Right half of the front body shell for a helicopter drone. 25 a year. Datum: midway between the masts, on the ground under the skids; y aft, z up, x outward, mm.
- Meets the left half at x 0, bonded; ends at y 70 against the rear shell.
- Covers batteries, tank and a 128 mm turbine on the centre line at z 649.
- Frame posts end at x 177: y/z −282/424 and −40/383, on rubber grommets in 9 mm holes. A 22 mm pod post, fitted last, passes out at −250/503.
- The finished hood slides on from the front, past a mast that leans 12° outward from x 100, y 0, z 520, with control rods about 55 mm round it, and past a landing-gear post at x 75, y −115, 12 mm wide and 52 mm long.
- 9 mm grommet holes for fittings, y/z: −335/362, −325/316, −511/344, 18/348; on the seam, a beacon on top at y 40 and a camera below at y −672.
- 3.4 mm holes for M3 screws: on top, the grille at x/y 98/−478 and 130/−82, and an aerial's pedestal at 92/−542 and 0/−692; ties for leads at y/z −559/386, −454/683, −104/759 and 50/462.
- The turbine draws air from above through a separate grille.
- Salt, sun, light handling.

A large thin curved skin, 25 times a year, suits thermoforming over a routed plug. ASA stands the sun. The skin is 2 mm thick; the double curvature stiffens it. Over the plug and its rear end the sheet stretches from 0.34 to about 0.66 m², so I start with 4 mm sheet, which leaves about 2.1 mm on average. Splitting the hood at the middle makes each half an open bowl, and about 3° of draft at the seam lets it off the plug. The halves meet edge to edge: alone, that bond would be only as wide as the 2 mm skin, and could peel open when the hood is flexed. So a strip of 2 mm ASA, 20 mm wide, backs the seam from inside and gives each half 10 mm to hold by. It is warmed to follow the curve and glued into this half after forming; the left half is then glued over the 10 mm that stand out. The strip ends at the grille's opening, and stops at least 10 mm short of each hole on the seam, to leave room for grommets and nuts.

The length is 802 mm, and the side stands about 200 mm out at its widest, outside the posts. Because the hood comes on from the front, the mast's notch and the keel slot for the landing-gear post are both open to the rear. The pod post gets a 24 mm hole, and goes in after the hood is on. A large opening on top lies under the grille, cut square to the sloping shoulder. Six slanted vents 12 mm wide let air into the nose, and four 5 mm holes in the keel drain it. All openings are trimmed after forming.

The part in CadQuery (millimetres):

```python
"""Starboard hood. Here x runs to port: the half is built on the port side and mirrored, so it ends up at negative x."""

import math
import cadquery as cq

X = cq.Vector(1, 0, 0)
Z = cq.Vector(0, 0, 1)
CLEAR = {3: 3.4, 4: 4.5, 5: 5.5, 6: 6.6, 8: 9}  # ISO 273 clearance holes


def bore(at, along, d, depth):
    return cq.Solid.makeCylinder(d / 2, depth + 0.2, at - along * 0.2, along)


def rounded(points, radius):
    return cq.Sketch().polygon([*points, points[0]]).vertices().fillet(radius).reset()


def slot(a, b, width):
    length = math.hypot(b[0] - a[0], b[1] - a[1])
    angle = math.degrees(math.atan2(b[1] - a[1], b[0] - a[0]))
    return cq.Workplane("YZ").center((a[0] + b[0]) / 2, (a[1] + b[1]) / 2).slot2D(length + width, width, angle)


SKIN = 2
RIM_DRAFT = 0.06
PAST = 8  # a half body runs so far past the middle, for trimming
GROMMET_HOLE = 9
HULL = (
    (-732, 405, 450, 22, 428, 2.4, 2.4, 0), (-726, 372, 472, 52, 428, 2.8, 2.6, 0), (-709, 348, 498, 78, 432, 3, 2.8, 0),
    (-677, 329, 538, 101, 442, 3.2, 3.1, 0), (-620, 311, 598, 124, 470, 3.7, 3.4, 0.01), (-540, 294, 658, 148, 520, 4.3, 3.5, 0.03),
    (-430, 281, 716, 172, 575, 5, 3.4, 0.05), (-300, 274, 761, 187, 625, 5.5, 3.2, 0.07), (-150, 272, 790, 196, 665, 6, 3.1, 0.09),
    (0, 272, 805, 198, 680, 6, 3.3, 0.1), (130, 273, 802, 194, 680, 6, 3.3, 0.1), (280, 280, 779, 170, 655, 5.6, 3, 0.11),
    (420, 312, 744, 122, 630, 4.2, 2.8, 0.16), (520, 378, 706, 86, 610, 3.2, 2.6, 0.14), (600, 474, 676, 64, 592, 2.6, 2.4, 0.05),
    (700, 510, 653, 54, 584, 2.4, 2.4, 0), (850, 517, 643, 50, 582, 2.4, 2.4, 0), (1400, 534, 640, 39, 585, 2.4, 2.4, 0),
    (1530, 546, 630, 30, 587, 2.3, 2.3, 0), (1575, 570, 606, 12, 588, 2.2, 2.2, 0))


def fairing(rows):
    """The length of a smooth run through the rows, and the function that gives the row at each place on it."""
    steps = [math.hypot(b[0] - a[0], 1.5 * max(abs(v - u) for u, v in zip(a[1:4], b[1:4]))) for a, b in zip(rows, rows[1:])]
    rates = [[(v - u) / h for u, v in zip(a, b)] for a, b, h in zip(rows, rows[1:], steps)]
    slopes = [rates[0], *([2 * p * q / (p + q) if p * q > 0 else 0 for p, q in zip(a, b)] for a, b in zip(rates, rates[1:])), rates[-1]]
    marks = [sum(steps[:k]) for k in range(len(steps) + 1)]

    def row(s):
        k = min(max(sum(mark <= s for mark in marks) - 1, 0), len(steps) - 1)
        t, h = (s - marks[k]) / steps[k], steps[k]
        return [(1 + 2 * t) * (1 - t) ** 2 * a + t * (1 - t) ** 2 * h * p + t * t * (3 - 2 * t) * b + t * t * (t - 1) * h * q
                for a, b, p, q in zip(rows[k], rows[k + 1], slopes[k], slopes[k + 1])]
    return marks[-1], row


LENGTH, hull_row = fairing(HULL)


def skin_point(s, t):
    """The point of the port skin at run s and at t, which goes from -1 at the keel through 0 at the widest line to 1 at the crown."""
    y, bottom, top, half, waist, below, above, tuck = hull_row(s)
    n, high = (above, top - waist) if t > 0 else (below, bottom - waist)
    c, r = math.cos(t * math.pi / 2), abs(math.sin(t * math.pi / 2))
    size = (abs(c) ** n + r ** n) ** (1 / n)
    c, r = c / size, r / size
    x = (half + PAST) * c * (1 - tuck * r * r * (t < 0)) - PAST
    return cq.Vector(x, y + RIM_DRAFT * x * (1 - 2 * s / LENGTH) ** 7, waist + high * r - math.copysign(RIM_DRAFT, t) * x * r ** 3 * (1 - c))


def skin_normal(s, t):
    along = skin_point(s + 2, t) - skin_point(s - 2, t)
    return along.cross(skin_point(s, t + 0.004) - skin_point(s, t - 0.004)).normalized()


def hull(inset=0, sections=72):
    """The port half of a faired body, reaching a little past x = 0; with an inset, the same body so much smaller all round."""
    wires = []
    for i in range(sections):
        s, end = LENGTH * i / (sections - 1), {0: 1, sections - 1: -1}.get(i, 0)
        points = [skin_point(s, k / 12) - skin_normal(s, k / 12) * inset for k in range(-12, 13)]
        for k in (0, -1):
            points[k] = cq.Vector(-PAST - inset / 4, points[k].y, points[k].z)
        if end:
            points = [cq.Vector(p.x, HULL[-(end < 0)][0] + end * (inset + RIM_DRAFT * p.x), p.z) for p in points]
        rims = [cq.Vector(run.x, run.y, RIM_DRAFT * abs(run.x)) for run in (points[1] - points[0], points[-1] - points[-2])]
        wires.append(cq.Wire.assembleEdges([
            cq.Edge.makeSpline(points, tangents=rims, parameters=[float(k) for k in range(25)], scale=False),
            cq.Edge.makeLine(points[-1], points[0])]))
    return cq.Workplane(obj=cq.Solid.makeLoft(wires))


def crossing(rising, low, high):
    """Where a rising function passes zero."""
    for _ in range(24):
        middle = (low + high) / 2
        low, high = (low, middle) if rising(middle) > 0 else (middle, high)
    return low


def on_skin(y, z=None, x=None, crown=True):
    """The point and the normal of the port skin at y: at the height z, or so far out on the crown or the keel."""
    def across(s):
        if x is None:
            return crossing(lambda t: skin_point(s, t).z - z, -1, 1)
        return crossing(lambda t: x - skin_point(s, t).x, 0, 1) if crown else crossing(lambda t: skin_point(s, t).x - x, -1, 0)
    s = crossing(lambda s: skin_point(s, across(s)).y - y, 0, LENGTH)
    t = across(s)
    normal = skin_normal(s, t)
    if x == 0:
        normal = cq.Vector(0, normal.y, normal.z).normalized()
    return skin_point(s, t), normal


CRADLE_Y = -250
REAR_FRAME_Y = 260
SHELL_POSTS = [(-282, 424), (-40, 383), (118, 404)]
BOW_Y = (-115, 200)
CLAMP_X = 75
POST_FOOT = 22
POD_POSTS = [(CRADLE_Y, 503), (REAR_FRAME_Y, 560), (REAR_FRAME_Y, 700)]


def window(x0, x1, y0, y1, radius=10):
    return rounded([(x0, y0), (x1, y0), (x1, y1), (x0, y1)], radius)


def slab(y0, y1, x0=0, x1=400):
    return cq.Workplane("XY", origin=(x0, y0, 200)).box(x1 - x0, y1 - y0, 700, centered=False)


CLAMP_T = 12
CLAMP_HALF = 26
BOND_LINE = 0.15  # of adhesive between the hood's halves; the rear shell's are only screwed on, and come off for service
STRIP_W = 20  # of the strip that backs the seam, half of it on each side
STRIP_BREAK = GROMMET_HOLE + 20  # the gap in it at each hole on the seam
SEAM_Y = 70
SHOULDER_SLOPE = math.radians(40)
SHOULDER = cq.Plane(origin=(146, 0, 770), xDir=(math.cos(SHOULDER_SLOPE), 0, -math.sin(SHOULDER_SLOPE)),
                    normal=(math.sin(SHOULDER_SLOPE), 0, math.cos(SHOULDER_SLOPE)))  # the openings on top are cut square to it
MAST_NOTCH, HATCH_OPENING = (-62, 82, -58), (-468, -86)
HATCH_SCREWS = [(98, -478), (130, -82)]
VENT_W = 12
VENTS = [((-664, 430), (-612, 536)), ((-618, 479), (-574, 556)), ((-570, 515), (-539, 577)), ((-529, 547), (-503, 592)), ((-489, 573), (-467, 607)), ((-448, 596), (-436, 620))]
BOW_SLOT = (CLAMP_T + 6, CLAMP_HALF + 4)
POST_CLEARANCE = POST_FOOT + 2
DRAIN_HOLE_X = (20, 104)
LAMP_ON, WHIP_ON, RADIO_POD_ON = on_skin(-335, 362), on_skin(-325, 316), on_skin(18, 348)
COUPLER_ON = on_skin(-511, 344)
BEACON_ON, CAMERA_ON = on_skin(40, x=0), on_skin(-672, x=0, crown=False)
HATCH_ON = [on_skin(y, x=x) for x, y in HATCH_SCREWS]
PEDESTAL_ON = [on_skin(-542, x=92), on_skin(-692, x=0)]
HOOD_SCREW_ON = [on_skin(y, z) for y, z in ((-559, 386), (-454, 683), (-104, 759), (50, 462))]


def skin_hole(on, d=GROMMET_HOLE):
    at, normal = on
    return bore(at + normal * 3, normal * -1, d, 8)


def cross_hole(y, z, d):
    """Along x through the skin."""
    return bore(cq.Vector(on_skin(y, z)[0].x + d, y, z), X * -1, d, 2 * d + 4)


def drain_holes(*stations):
    return [bore(on_skin(y, x=x, crown=False)[0] - Z * 3, Z, 5, 8) for y in stations for x in DRAIN_HOLE_X]


HOOD_DRAINS = drain_holes(-240, 30)


def hood_holes():
    return [*HOOD_DRAINS, *[skin_hole(on) for on in (LAMP_ON, WHIP_ON, RADIO_POD_ON, BEACON_ON, CAMERA_ON, COUPLER_ON)],
            *[skin_hole(on, CLEAR[3]) for on in (*HATCH_ON, *PEDESTAL_ON, *HOOD_SCREW_ON)],
            *[cross_hole(y, z, GROMMET_HOLE) for y, z in SHELL_POSTS if y < SEAM_Y], *[cross_hole(y, z, POST_CLEARANCE) for y, z in POD_POSTS if y < SEAM_Y]]


def hood_top_cuts():
    """In the plane of the shoulder: the notch for a mast, open to the rear, and half of the opening under the grille."""
    edge = [SHOULDER.toLocalCoords(on_skin(y, x=x)[0]) for x, y in ((86, HATCH_OPENING[0]), (112, -374), (124, -160), (120, HATCH_OPENING[1]))]
    return [window(*MAST_NOTCH[:2], MAST_NOTCH[2], SEAM_Y + 60, 44), rounded([(-190, HATCH_OPENING[0]), *[(p.x, p.y) for p in edge], (-190, HATCH_OPENING[1])], 10)]


def hood_keel_cut():
    return window(CLAMP_X - BOW_SLOT[0] / 2, CLAMP_X + BOW_SLOT[0] / 2, BOW_Y[0] - BOW_SLOT[1], SEAM_Y + 20, 5)


def seam_strip():
    """Glued into the starboard half, so drawn as one with its skin; it reaches under the port half, a bond line clear of it."""
    strip = hull(SKIN / 2).intersect(slab(-800, SEAM_Y, 0, STRIP_W / 2)).cut(hull(2 * SKIN + BOND_LINE))
    strip = strip.mirror("YZ", union=True)
    strip = strip.cut(slab(-800, SEAM_Y + 10, -BOND_LINE / 2).cut(hull(SKIN + BOND_LINE)).mirror("YZ"))  # room for the other half's skin
    for at, normal in (BEACON_ON, CAMERA_ON, PEDESTAL_ON[1]):
        strip = strip.cut(cq.Workplane(cq.Plane(origin=at, xDir=X, normal=normal)).box(2 * STRIP_W, STRIP_BREAK, 20))
    return strip


def hood():
    half = hull().intersect(slab(-800, SEAM_Y, BOND_LINE / 2)).cut(hull(SKIN)).union(seam_strip())
    for a, b in VENTS:
        half = half.cut(slot(a, b, VENT_W).extrude(250))
    for cut, depth in zip(hood_top_cuts(), (40, 170)):
        half = half.cut(cq.Workplane(SHOULDER).workplane(offset=-depth).placeSketch(cut).extrude(depth + 50))
    half = half.cut(cq.Workplane("XY").placeSketch(hood_keel_cut()).extrude(300))
    return half.cut(cq.Compound.makeCompound(hood_holes()))


result = hood().mirror("YZ")
```
